A crystal growth furnace needs a plate on its painted side cover to carry the rating data, which are marked on it later in a field of at least 85 x 55 mm. The cover is 1.9 mm thick and has four 3.1 mm holes at the corners of a 100 x 54 mm rectangle; the 3 mm rivets supplied for them clamp 2.8 mm in all and have heads 5.2 mm across. The plate must stay legible for the life of the machine, indoors, where it is wiped with solvents and brushed by sleeves, and 40 are needed a year.

The rivets settle the thickness: 2.8 less the cover's 1.9 leaves 0.9 mm, so I take 0.91 mm sheet. Stainless 304 needs no paint that solvent could lift.

The outline is 110 x 64, which puts each hole 5 mm from both edges and leaves 2.4 mm of plate outside the rivet head. Between the heads, 94.8 mm stays clear over the full height, enough for the marking field. The holes are 3.1, as in the cover, so the rivets drop through both.

Corners are rounded to 3 mm so that they do not catch a sleeve. For 40 a year the blank is laser cut, holes included, with no tool to pay for. Tumbling takes off the burrs, and passivating cleans the cut edges.

The model, in CadQuery:

```python
"""Rating plate."""

import cadquery as cq

GA20 = 0.91
LABEL_SIZE = (110, 64)
LABEL_PITCH = (100, 54)
RIVET_HOLE = 3.1

result = (
    cq.Workplane("XY")
    .rect(*LABEL_SIZE)
    .extrude(GA20)
    .edges("|Z")
    .fillet(3)
    .pushPoints([(x * LABEL_PITCH[0] / 2, y * LABEL_PITCH[1] / 2) for x in (-1, 1) for y in (-1, 1)])
    .circle(RIVET_HOLE / 2)
    .cutThruAll()
)
```
